Upper half of the neck of a toy snake, between the head and the first body segment. It covers a lithium cell and is gripped by children. x from the front hinge toward the tail, z from the floor, in mm.
- Head: rim 23.5 wide, back at z 25, wall 1.0, with a 2.6 hole over x 0. Its upper half comes down over the neck. Swings ±15°.
- First segment: 2.4 stud at x 24, top z 24.2, on a sleeve 18.2 wide. Swings ±15°. Body there 24 wide, back z 25.
- Lower half: joint at z 9.4. Sockets 3.3 wide, 0.7 deep, at x 16, y ±8.2. Screws 1.4 x 5 come up from z 7.5.
- Cell tray: 19.5 x 12.8, centred on x 11.2, rim z 16.5, to be held down.
- Cell: top z 18.1, may swell by 0.7.
- Two leads pass forward through the front hinge at z 19.
- 200,000 a year.

The rear hinge and a cell have to be closed in by one lid, so the neck is split at its widest line, z 9.4. The upper half then leaves an open-and-shut mould without slides. It is ABS, gated in the rear rim.

In front, a sleeve 19.3 mm wide nests in the head's rim and carries a 2.4 mm stud for the hole there. It is open forward for the leads. At the rear, the segment's stud turns in a blind hole. The back is 1.6 mm thick there, which leaves 0.7 mm over the hole and an unbroken skin. That stud is trapped as the halves close, so this hinge needs no snap.

Two bosses with 3.1 mm tips enter the lower sockets and give each screw 3.8 mm of thread. Webs about 1.1 mm thick tie them to the flanks.

Side ribs end at z 16.6, just over the tray's rim. A cross rib ends at z 18.8, which keeps the cell in but leaves it the 0.7 mm to swell.

The side ribs run from x 10 to x 14 only. At x 16 they would pass the bosses with a slit of only 0.06 to 0.13 mm, and mould steel that thin will not stand. Ending at x 14 leaves 1.0 mm, and the 4 mm of rib on each side still holds the tray down near its middle.

The part in CadQuery (millimetres):

```python
"""Neck top."""

import math
import cadquery as cq

DRAFT = 1
BOSS_DRAFT = 0.7
SLIP = 0.2  # play of a moulded running fit, on the diameter
NECK_PITCH = 24
PITCH = 13.5
SWING = 15
WIDTHS = [23.5, 24]  # at the neck's front and rear rims
BACKS = [25, 25]
RIM_WALLS = [1, 1]
BELLY = 2.7
WAIST = 0.3  # the widest line, as a share of the height
WALL = 1
RIM_X = 3  # a rim lies this far behind the pivot on the spine
RIM_RADIUS = 2  # in plan, times the width
SEAM = 0.3
FLANK_TAPER = 1.8  # the flanks start this far inside the rim ahead, and swell to their own rim
FLANK_SWELL = (8, 0.4)  # x at a pitch of 13.5, which grows with the pitch, and how far inside they still are there
SLEEVE_SIDE = 1.1
NECK_LIFT = 0.3  # the underside and the upper stud of the neck's sleeve are so much higher than a segment's would be
SLEEVE_GAP = 0.2
SLEEVE_WALL = 1
SLEEVE_X = -1.5
TAB_RADIUS = 1.9
STUD = 2.4
STUD_SUNK = 0.2
BLIND_WALL = 0.6  # the neck's back is this much thicker, and hides its stud
SCALE_LENGTH = 3.4
SCALE_WIDTH = 2.6
SCALE_HEIGHT = 0.14
SCALE_SUNK = 0.03
SCALE_SIZES = (0.47, 0.2)  # half of its foot and of its top, as shares of its pitch
SCALE_FADE = (27, 0.03)  # where the skin has less draft than this the scales flatten, and lower ones than this are left out
NECK_SCREW = (16, 8.2)
WEB = 1.3
CELL = (17, 10, 6)  # pouch cell 601015 with its protection board
CELL_PLAY = (0.15, 0.3, 0.7)  # at each end, at each side, and above it, where it may swell
TRAY_Z = (10.4, 11.6, 16.5)  # underside, floor and rim
TRAY_WALL = 1.1
TRAY_RIB_X = (10, 14)  # ends short of the bosses, and leaves 1 mm of mould steel between
TAPE = (14, 7, 0.5)
SMALL_SCREW = (1.4, 5)
SPIGOT = 0.7
LEAD_IN = 0.3
BOSS_CORE = 5.5  # a boss is cored so many screw diameters deep
END_PLAY = 0.1

WAIST_Z = round(BELLY + WAIST * (BACKS[1] - BELLY), 1)


def arch(x, half, base, crest):
    """Half of a body section at x: from one flank at height base, over the back or under the flatter belly, to the other."""
    rise = crest - base
    flank, shoulder = (0.6, 0.52) if rise > 0 else (0.85, 0.72)
    poles = [(half, 0), (half - 0.03 * abs(rise), flank * rise), (shoulder * half, (1.6 - flank / 2) * rise)]
    return cq.Edge.makeBezier([cq.Vector(x, y, base + z) for y, z in poles + [(-y, z) for y, z in poles[::-1]]])


def trunk(*rows):
    """A length of body through rows of (x, half width, belly, back), widest at the waist."""
    return cq.Solid.makeLoft(
        [
            cq.Wire.assembleEdges([arch(x, half, WAIST_Z, back), arch(x, half, WAIST_Z, belly)])
            for x, half, belly, back in rows
        ]
    )


def share_at(values, value):
    """Where a value lies in a rising table, from 0 to 1."""
    k = min(max(sum(entry <= value for entry in values), 1), len(values) - 1)
    return (k - 1 + (value - values[k - 1]) / (values[k] - values[k - 1])) / (len(values) - 1)


def scale_plate(seat, length, width, rise):
    """One diamond. Near the mould's parting its top moves toward the pull and sinks, so that every facet keeps its draft."""
    (large, small), draft = SCALE_SIZES, seat.zDir.z
    shift = math.copysign(large - small - 0.04, seat.yDir.z) * max(0, 1 - draft / math.sin(math.radians(SCALE_FADE[0])))
    foot, top = (
        [
            seat.toWorldCoords((length * size * a, width * (size * b + aside)))
            for a, b in ((-1, 0), (0, -1), (1, 0), (0, 1))
        ]
        for size, aside in ((large, 0), (small, shift))
    )
    for start, end, inner in zip(foot, foot[1:] + foot[:1], top):
        out = (end - start).cross(seat.zDir).normalized()
        if out.z < 0:
            rise = min(rise, (start - inner).dot(out) * (draft - math.sin(math.radians(DRAFT))) / abs(out.z))
    return foot, [corner + seat.zDir * rise for corner in top], rise


def scales(face, stations, count, length, keep, height=SCALE_HEIGHT):
    """Staggered rows of scales on a lofted face: count across at each station x, wherever keep(corner) holds."""
    u0, u1, v0, v1 = face._uvBounds()

    def spot(u, v):
        """Normal and point, with u and v from 0 to 1."""
        return face.normalAt(float(u0 + u * (u1 - u0)), float(v0 + v * (v1 - v0)))

    found, along = [], [spot(0.5, k / 40)[1].x for k in range(41)]
    for row, x in enumerate(stations):
        v = share_at(along, x)
        hoop = [spot(k / 24, v)[1] for k in range(25)]
        run = [0]
        for a, b in zip(hoop, hoop[1:]):
            run.append(run[-1] + (b - a).Length)
        width = run[-1] / count
        for k in range(count - row % 2):
            before, u, after = (share_at(run, width * (k + part + row % 2 / 2)) for part in (0, 0.5, 1))
            normal, at = spot(u, v)
            rear = (spot(u + 0.01, v)[1] - at).cross(normal)
            round_it = [(before, v), (after, v), *[(u, share_at(along, x + way * length / 2)) for way in (-1, 1)]]
            sunk = max((at - spot(*near)[1]).dot(normal) for near in round_it) + SCALE_SUNK
            seat = cq.Plane(at - normal * sunk, rear * math.copysign(1, rear.x), normal)
            foot, top, rise = scale_plate(seat, length, width, sunk + height)
            if rise > sunk + SCALE_FADE[1] and all(map(keep, foot)):
                ends = [cq.Wire.makePolygon(corners, close=True) for corners in (foot, top)]
                found.append(cq.Solid.makeLoft(ends, True))
    return found


def steps(start, end, step):
    return [start + k * step for k in range(int((end - start) / step) + 1)]


def bore(d, z0, z1, x=0):
    """A short parallel hole or pin."""
    return cq.Workplane("XY", origin=(x, 0, z0)).circle(d / 2).extrude(z1 - z0)


def block(x0, x1, y0, y1, z0, z1):
    """A rib or web, which narrows by the draft from z0 toward z1."""
    lean = abs(z1 - z0) * math.tan(math.radians(DRAFT / 2))
    length, width = abs(x1 - x0), abs(y1 - y0)
    return (
        cq.Workplane("XY", origin=((x0 + x1) / 2, (y0 + y1) / 2, z0))
        .rect(length, width)
        .workplane(offset=z1 - z0)
        .rect(length - 2 * lean, width - 2 * lean)
        .loft(ruled=True)
    )


def rim_drum(k, turn=0, grow=0, x=0):
    """The upright drum whose face is rim k, swung about the pivot at x."""
    radius = RIM_RADIUS * WIDTHS[k]
    return (
        cq.Workplane(cq.Plane((RIM_X - radius, 0, -10), (0, 1, 0), (0, 0, 1)))
        .circle(radius + grow)
        .extrude(60)
        .rotate((0, 0, 0), (0, 0, 1), turn)
        .translate((x, 0, 0))
    )


def rim_sweep(grow=0):
    """Where the rim ahead goes over its swing. It leaves a seam on the spine, and meets the flank's shoulder as the stop."""
    turn = SWING - math.degrees(SEAM / (WIDTHS[0] / 2 - RIM_WALLS[0]))
    return [rim_drum(0, side * turn, SEAM + grow) for side in (-1, 1)]


def rim_at(k, y):
    radius = RIM_RADIUS * WIDTHS[k]
    return RIM_X - radius + math.sqrt(radius**2 - y**2)


def on_skin(point):
    """True between the neck's shoulder and its rim, and clear of the stud hole."""
    front = rim_at(0, point.y) + abs(point.y) * math.tan(math.radians(SWING)) + SEAM
    return (
        front < point.x < NECK_PITCH + rim_at(1, point.y) - 0.15
        and math.hypot(point.x - NECK_PITCH, point.y) > STUD / 2 + 0.7
    )


def sleeve_row(inset=0):
    """Half width, belly and back of the sleeve that nests in the rim ahead."""
    drop = RIM_WALLS[0] + SLEEVE_GAP + inset
    return WIDTHS[0] / 2 - RIM_WALLS[0] - SLEEVE_SIDE - inset, BELLY + drop + NECK_LIFT, BACKS[0] - drop


def sleeve_bore():
    """The inside of the sleeve, which opens forward."""
    half, belly, back = sleeve_row(SLEEVE_WALL)
    return trunk((-4.5, half + 0.03, belly - 0.03, back + 0.03), (9.5, half - 0.15, belly + 0.15, back - 0.15))


def skin():
    (x, inside), end = FLANK_SWELL, NECK_PITCH + RIM_X + 0.2
    x *= NECK_PITCH / PITCH
    share = (x - RIM_X) / (end - RIM_X)
    half = (WIDTHS[0] + share * (WIDTHS[1] - WIDTHS[0])) / 2
    back = BACKS[0] + share * (BACKS[1] - BACKS[0])
    return trunk(
        (RIM_X, WIDTHS[0] / 2 - FLANK_TAPER, BELLY, BACKS[0]),
        (x, half - inside, BELLY, back),
        (end, WIDTHS[1] / 2, BELLY, BACKS[1]),
    )


def room(grow=0):
    """The inside of the neck behind its shoulder, which opens rearward."""
    rim, wall = NECK_PITCH + RIM_X, RIM_WALLS[1] - grow
    half, belly, back = WIDTHS[1] / 2 - wall, BELLY + wall, BACKS[1] - wall - BLIND_WALL
    side = max(0.012, ((WIDTHS[1] - WIDTHS[0]) / 2 + FLANK_TAPER) / NECK_PITCH)
    rise = max(0.012, (BACKS[1] - BACKS[0]) / NECK_PITCH)
    return trunk(
        *[
            (x, half + side * (x - rim), belly - 0.012 * (x - rim), back + rise * (x - rim))
            for x in (RIM_X - 1, rim + 1)
        ]
    )


def nose():
    """The sleeve with its tab and the back's stud, which is hooked into the rim ahead."""
    row = sleeve_row()
    return (
        cq.Workplane("XY", origin=(SLEEVE_X, -20, 0))
        .box(10 - SLEEVE_X, 40, 30, centered=False)
        .union(bore(2 * TAB_RADIUS, 0, 30))
        .intersect(trunk((-4, *row), (9, *row)))
        .union(bore(STUD, row[2] - 0.5, BACKS[0] - STUD_SUNK + NECK_LIFT))
    )


def link_shell():
    """The neck without its scales and fittings."""
    hollow = cq.Workplane(obj=room())
    for drum in rim_sweep(WALL):
        hollow = hollow.cut(drum)
    shell = cq.Workplane(obj=skin()).intersect(rim_drum(1, x=NECK_PITCH))
    for drum in rim_sweep():
        shell = shell.cut(drum)
    return (
        shell.union(nose())
        .cut(hollow)
        .cut(sleeve_bore())
        .cut(bore(STUD + SLIP, 0, BACKS[1] - BLIND_WALL - 0.1, NECK_PITCH))
    )


def turned(x, y, profile):
    """A solid of revolution about the upright axis at x, y, from points of (radius, z)."""
    return cq.Workplane("XZ", origin=(x, y, 0)).polyline(profile).close().revolve(360, (0, 0), (0, 1))


TRAY_WIDTH = CELL[1] + 2 * (CELL_PLAY[1] + TRAY_WALL)
CELL_Z = TRAY_Z[1] + TAPE[2]

(x, y), half = NECK_SCREW, TRAY_WIDTH / 2

# keeps the cell in its tray
fittings = block(
    TRAY_RIB_X[0] + 1, TRAY_RIB_X[0] + 1 + WEB, -half + 0.5, half - 0.5, BACKS[0], CELL_Z + CELL[2] + CELL_PLAY[2]
)
for side in (-1, 1):  # ribs that keep the tray down, and webs that tie the bosses to the flanks
    fittings = fittings.union(
        block(*TRAY_RIB_X, side * (half - WALL), side * (half + 0.1), BACKS[0], TRAY_Z[2] + END_PLAY)
    ).union(block(x - WEB / 2, x + WEB / 2, side * y, side * WIDTHS[1] / 2, BACKS[0], WAIST_Z + 0.5))

# bosses from the shell above down into their pillars' sockets, with a lead-in, and cored for the screws
floor, tip = WAIST_Z - SPIGOT, SMALL_SCREW[0] + 0.15
lean = math.tan(math.radians(BOSS_DRAFT))
boss = [
    (0, floor),
    (tip - LEAD_IN * math.tan(math.radians(30)), floor),
    (tip, floor + LEAD_IN),
    (tip + (BACKS[0] - floor - LEAD_IN) * lean, BACKS[0]),
    (0, BACKS[0]),
]
core, depth = 0.4 * SMALL_SCREW[0] + 0.02, BOSS_CORE * SMALL_SCREW[0]
boss_core = [(0, floor), (core, floor), (core - depth * lean, floor + depth), (0, floor + depth)]
for side in (-1, 1):
    fittings = fittings.union(turned(x, side * y, boss)).cut(turned(x, side * y, boss_core))
fittings = fittings.intersect(room(WALL / 2))

# scales over the back and flanks
plates = scales(
    cq.Workplane(obj=skin()).faces(">Z").val(),
    steps(RIM_X + SCALE_LENGTH / 2 + 2 * SEAM, NECK_PITCH + RIM_X - SCALE_LENGTH / 2, SCALE_LENGTH / 2),
    round((WIDTHS[0] + BACKS[0]) / SCALE_WIDTH),
    SCALE_LENGTH,
    on_skin,
)

result = (
    link_shell()
    .cut(cq.Workplane("XY", origin=(-5, -20, 0)).box(35, 40, WAIST_Z, centered=False))
    .union(fittings)
    .union(cq.Workplane("XY").newObject(plates))
)
```
